The battery of our powered ankle clips onto the housing, and the wearer takes it off by pinching its sides. This note covers the latch on the side toward the other leg.

With x to the heel, y toward the other leg and z up from the ankle axis: the latch turns on an upright 1.5 mm pin at x −15.6, y 33. Behind the pin, the housing has a ridge from x −13.2 to −11.1 and z 53 to 73. Its crest is at y 33.2 and the ground beside it at 30.9. That ground starts at the housing's front edge, x −17. Hook onto its rear face.

The opening in the battery's case runs forward to x −28. It spans z 44.7 to 81.5 at the front and 50.5 to 75.2 at the pin. The case's wall there is 1.4 mm, with its outer face at y 33.4. Inside the case is a partition at y 26.4. A 4 mm coil spring stands on it at x −23.5, z 63, in a collar 6.4 mm across that reaches out to y 28.

The seal pulls on each latch with 6 N. It must snap shut by itself and be found by touch. 200 a year.

A rocker suits the pinch: the pad lies in front of the pin and the hook behind it, so pressing in lifts the hook out. It is printed in PA12, which needs no tool for the hook, lips and grip.

The hook reaches in to y 32.3, 0.9 mm behind the ridge's crest, with a square face against the seal's 6 N. It sits 4.6 mm behind the pin, so about 11° frees it. At 14° the latch's underside meets the housing's front edge, which leaves 3° to spare. Its front end has then moved 3.2 mm of the 4.3 mm that the partition leaves, and the spring's collar is 0.5 mm clear. With the battery off the housing, the latch turns on to about 16°, where it meets that collar. A 30° ramp behind the hook rides over the ridge when the battery is pushed home.

Two lips, each 8 mm high, rest under the case's wall and stop the latch in line against its spring. The pin's hole is 1.7 mm, free on a 1.5 mm pin. The pad stands 0.5 mm proud and has nine small pimples in two rows, so that fingers find it through cloth.

CAD program (CadQuery, mm):

```python
"""Inner latch."""

import math
import cadquery as cq

pylon_x = 5
half_width = 36
side_corner = (41, 32)
seam_z = 93
tongue_x = -8
catch_x = (-13.2, -11.1)
catch_y = 33.2
case_wall = 1.4
latch_z = (51, 74.7)  # between the case's ears
pad_front = [(-16.5, latch_z[1]), (-22, 81), (-25.5, 81), (-27.5, 78.5), (-27.5, 48), (-25.5, 45.2), (-22, 45.2), (-16.5, latch_z[0])]
pad_round = 1
pad_x = -27.5
pad_rear = -15.5
pad_z = (45.2, 81)
pad_proud = 0.5
pimple_rows, pimple_pitch, pimple_d = [(-25, 50, 5), (-19, 53.6, 4)], 7.2, 2.6
latch_pin = (-15.6, 33)
latch_in = 31.3
knuckle_x = -13.9
hook_y = 32.3
hook_ramp = 30


def skin_prism(inset=0):
    """The housing's crowned side, as a cylinder."""
    side_r = ((half_width - side_corner[1]) ** 2 + side_corner[0] ** 2) / (2 * (half_width - side_corner[1]))
    return cq.Workplane("XY").center(pylon_x, half_width - side_r).circle(side_r - inset).extrude(seam_z)


def flank_y(x, inset=0):
    """The half width of the housing's crowned side."""
    return half_width - inset - (half_width - side_corner[1]) * ((x - pylon_x) / side_corner[0]) ** 2


def latch_prism(rear, y0=-50, y1=50):
    """The latch's side outline from y0 to y1, with its front corners rounded."""
    return (
        cq.Workplane("XZ", origin=(0, y1, 0))
        .polyline([*pad_front, (rear, latch_z[0]), (rear, latch_z[1])])
        .close()
        .extrude(y1 - y0)
        .edges("|Y")
        .filter(lambda e: e.Center().x < -20)
        .fillet(pad_round)
    )


(pin_x, pin_y), hook_x, over = latch_pin, catch_x[1] + 0.1, catch_y + 0.2
ramp_x, stop_y = hook_x + 0.6, flank_y(pad_x - 1.6, case_wall)
underside = [(pad_x, latch_in), (knuckle_x, latch_in), (knuckle_x, over), (hook_x, over), (hook_x, hook_y), (ramp_x, hook_y), (tongue_x, hook_y + (tongue_x - ramp_x) * math.tan(math.radians(hook_ramp)))]
lip = [(pad_x + 1, stop_y), (pad_x - 1.6, stop_y), (pad_x - 1.6, stop_y - 1.1), (pad_x, stop_y - 1.1), (pad_x + 1, latch_in)]  # it rests under the case's wall
pad = latch_prism(pad_rear, pin_y, 40).intersect(skin_prism(-pad_proud))

rocker = (
    cq.Workplane("XY")
    .polyline([*underside, (tongue_x, half_width), (pad_x, half_width)])
    .close()
    .extrude(seam_z)
    .intersect(latch_prism(tongue_x))
    .intersect(skin_prism())
    .union(pad)
)

pimple_r, dome_r = pimple_d / 2, 0.9
pimple = (
    cq.Workplane("XY")
    .moveTo(0, -0.3)
    .lineTo(pimple_r, -0.3)
    .lineTo(pimple_r, 0)
    .threePointArc(
        (pimple_r - dome_r + dome_r * math.cos(math.pi / 4), dome_r * math.sin(math.pi / 4)),
        (pimple_r - dome_r, dome_r),
    )
    .lineTo(0, dome_r)
    .close()
    .revolve(360, (0, 0, 0), (0, 1, 0))
)
for x, z, count in pimple_rows:
    for k in range(count):
        rocker = rocker.union(pimple.translate((x, flank_y(x, -pad_proud) - 0.1, z + k * pimple_pitch)))

for z in (pad_z[0] + 4, pad_z[1] - 12):
    rocker = rocker.union(cq.Workplane("XY", origin=(0, 0, z)).polyline(lip).close().extrude(8))

rocker = rocker.cut(cq.Workplane("XY").center(pin_x, pin_y).circle(0.85).extrude(seam_z))

result = rocker
```
